A drone's camera tilts from level to straight down inside a drum split across its middle. This is the driven half. The datum is the camera's centre on the tilt axis.
- Camera: 19 mm square across, its body reaching from 9 mm behind the axis to 3 mm ahead. The lens is 14 mm across and looks out at right angles to the axis. There is an M2 thread in the camera's side, on the axis.
- Bearing: 2 mm bore, with its inner face 15.25 mm from the datum. An M2 screw passes through it into the camera. Only the inner ring may be touched.
- Drive: a nylon pinion with 28 teeth of module 0.8, 25.6 mm from the axis, lying 11.3 to 14.3 mm from the datum. With the lens level, it stands 22 degrees above straight behind. The servo stalls at 0.18 N m.
- Room: a fixed deck begins 16.7 mm from the axis.
- Dry; no lubrication. 2,000 a year.

The spacing calls for 36 teeth: 0.8 x (36 + 28)/2 = 25.6 mm. They are moulded in one piece with the drum, so nothing can slip between gear and camera. A stalled servo puts 0.18/0.0112 = 16 N on a tooth, about 20 MPa over the 2.7 mm of shared width. Acetal carries that and runs dry against nylon.

The camera's corners lie up to 13.1 mm from the axis. A 13.7 mm inside radius clears them, and a 1.5 mm wall brings the outside to 15.2 mm, short of the deck. Teeth of full height would reach the same radius, but draft narrows the drum to 15.2 - 11 x tan 0.6° = 15.08 mm where they stand. They would overhang it by 0.12 mm and catch in the mould, so their tips are trimmed to 15.05 mm. The contact ratio falls from 1.7 to 1.5, which still runs smoothly.

The end wall is 1.5 mm thick and lies against the camera's side. A 5 mm boss runs out to the bearing and steps down to 3.3 mm, so it touches the inner ring only. The pivot screw passes through a 2.2 mm hole and clamps this half to the camera, which saves separate screws. The lens opening is split at the rim, so the mould forms it without a slide.

CAD program (CadQuery, mm):

```python
"""Camera drum. Half of the drum round the camera; z along the tilt axis, the lens toward +x."""

import math
import cadquery as cq


def sin(a):
    return math.sin(math.radians(a))


def cos(a):
    return math.cos(math.radians(a))


def tan(a):
    return math.tan(math.radians(a))


DRAFT = 0.6
NOSE_UP = 8  # the hull leans back so far on its legs and in hover
DRUM_R = 15.2
DRUM_HALF = 11
DRUM_WALL = 1.5
CAMERA_W = 19
LENS_D = 14
MODULE = 0.8
DRUM_TEETH = 36
GEAR_W = 3
TIP_TRIM = 0.15  # keeps the gear's tips inside the drum, which draft narrows by 0.12 there
SERVO_RISE = 30
CHEEK_X = 15.25


def gear(teeth, turn):
    """Involute teeth, 20 degrees, with 0.1 of backlash and trimmed tips; the first stands at turn."""
    pitch = MODULE * teeth / 2
    base, root, tip = pitch * cos(20), pitch - 1.25 * MODULE, pitch + MODULE - TIP_TRIM
    involute = lambda r: math.degrees(math.tan(a := math.acos(min(base / r, 1))) - a)
    half = lambda r: math.degrees((math.pi * MODULE / 2 - 0.1) / 2 / pitch) + involute(pitch) - involute(r)
    spot = lambda r, middle, way: (r * cos(middle + way * half(r)), r * sin(middle + way * half(r)))
    wheel = cq.Workplane("XY", origin=(0, 0, DRUM_HALF)).moveTo(*spot(root, turn, -1))
    for k in range(teeth):
        middle = turn + k * 360 / teeth
        if k:
            wheel = wheel.lineTo(*spot(root, middle, -1))
        wheel = (
            wheel.threePointArc(spot(pitch, middle, -1), spot(tip, middle, -1))
            .lineTo(*spot(tip, middle, 1))
            .threePointArc(spot(pitch, middle, 1), spot(root, middle, 1))
        )
    return wheel.close().moveTo(0, 0).circle(pitch - 2.5).extrude(GEAR_W)


boss_top = CHEEK_X - 0.5

drum = (
    cq.Workplane("XZ")
    .polyline([
        (0, CAMERA_W / 2),
        (DRUM_R - DRUM_WALL - 0.12, CAMERA_W / 2),
        (DRUM_R - DRUM_WALL, 0),
        (DRUM_R, 0),
        (DRUM_R - DRUM_HALF * tan(DRAFT), DRUM_HALF),
        (2.5 + (boss_top - DRUM_HALF) * tan(DRAFT), DRUM_HALF),
        (2.5, boss_top),
        (1.65, boss_top),  # bears on the bearing's inner ring only
        (1.65, CHEEK_X),
        (0, CHEEK_X),
    ])
    .close()
    .revolve(360, (0, 0, 0), (0, 1, 0))
    .edges("%CIRCLE")
    .filter(lambda e: abs(e.Center().z - CAMERA_W / 2) < 0.01)
    .fillet(DRUM_WALL / 2)
)

# the opening for the lens
drum = drum.cut(cq.Workplane("YZ").circle(LENS_D / 2 + 0.05).extrude(DRUM_R + 2))

drum = (
    drum.union(gear(DRUM_TEETH, 180 + SERVO_RISE - NOSE_UP))
    .edges("%CIRCLE")
    .filter(lambda e: e.IsClosed() and abs(e.Center().z - DRUM_HALF) < 0.01 and 2 < e.radius() < DRUM_R - 1)
    .fillet(DRUM_WALL / 2)  # roots of boss and gear
)

result = drum.cut(cq.Workplane("XY").circle(1.1).extrude(CHEEK_X + 1))
```
